Each die spring in a punch tool needs something inside it that keeps it upright and stops it from being crushed. The spring is 19.2 mm outside, 10.5 mm inside and 38 mm long when free, and must never be squeezed below 23.75 mm. Its upper end sits in a 20 mm pocket, 8 mm deep, in a moving plate; a 10 mm hole goes on through the remaining 2 mm. The flat face under the spring is 37.5 mm below the pocket's floor at rest. The plate comes down 11 mm at the deepest working stroke. Nothing may stand above the plate. The spring presses with up to 800 N, at up to 300 strokes a minute in oil. With eight to a tool, 8,000 are needed a year.

At 8,000 a year this is a cold-headed part, in 23MnB4, hardened afterwards. It is a 9.8 mm pin with one collar, 18 mm across and 2 mm thick. The collar takes only 4.7 mm of extra wire, under half a diameter, so it heads easily, and there is no undercut.

The spring clamps the collar against the pocket's floor, so the pin needs no other fastening. Below the collar 23.75 mm of pin stands inside the spring. Its end meets the flat face just as the spring reaches its 23.75 mm limit, after 11.75 mm of travel. The short end above the collar centres the pin in the 10 mm hole and stops 0.25 mm below the plate's top.

The pin is 27.5 mm long in all, with 1 mm bevels at both ends. It is a guard for the spring and not a stop for the press, whose deepest stroke leaves the pin 0.75 mm clear of the flat face.

The part in build123d (millimetres):

```python
"""Spring pin, upright as in the tool; heights count from its lower end, 25.75 mm below the pocket's floor."""

from build123d import *

PLAY = 0.2
PLATE_GAP = 29.5
POCKET_H = 8
COLLAR_D, COLLAR_T = 18, 2  # each spring holds its pin by this collar
SPRING_L = PLATE_GAP + POCKET_H - COLLAR_T
STROKE_STOP = 11.75
ROD_D, SPRING_PIN_L, SPRING_PIN_BEVEL = 10, 27.5, 1
SPRING_PIN_D, COLLAR_Z = ROD_D - PLAY, SPRING_L - STROKE_STOP
UP = (Align.CENTER, Align.CENTER, Align.MIN)


def disc(d, low, high, mode=Mode.ADD):
    with Locations((0, 0, low)):
        Cylinder(d / 2, high - low, align=UP, mode=mode)


def rims(part, *circles):
    """The circular edges of those (diameter, height)."""
    return [e for e in part.edges().filter_by(GeomType.CIRCLE) for d, z in circles
            if abs(2 * e.radius - d) < 1e-3 and abs(e.arc_center.Z - z) < 1e-3]


with BuildPart() as pin:
    disc(SPRING_PIN_D, 0, SPRING_PIN_L)
    disc(COLLAR_D, COLLAR_Z, COLLAR_Z + COLLAR_T)
    chamfer(rims(pin, (SPRING_PIN_D, 0), (SPRING_PIN_D, SPRING_PIN_L)), SPRING_PIN_BEVEL)

result = pin.part
```
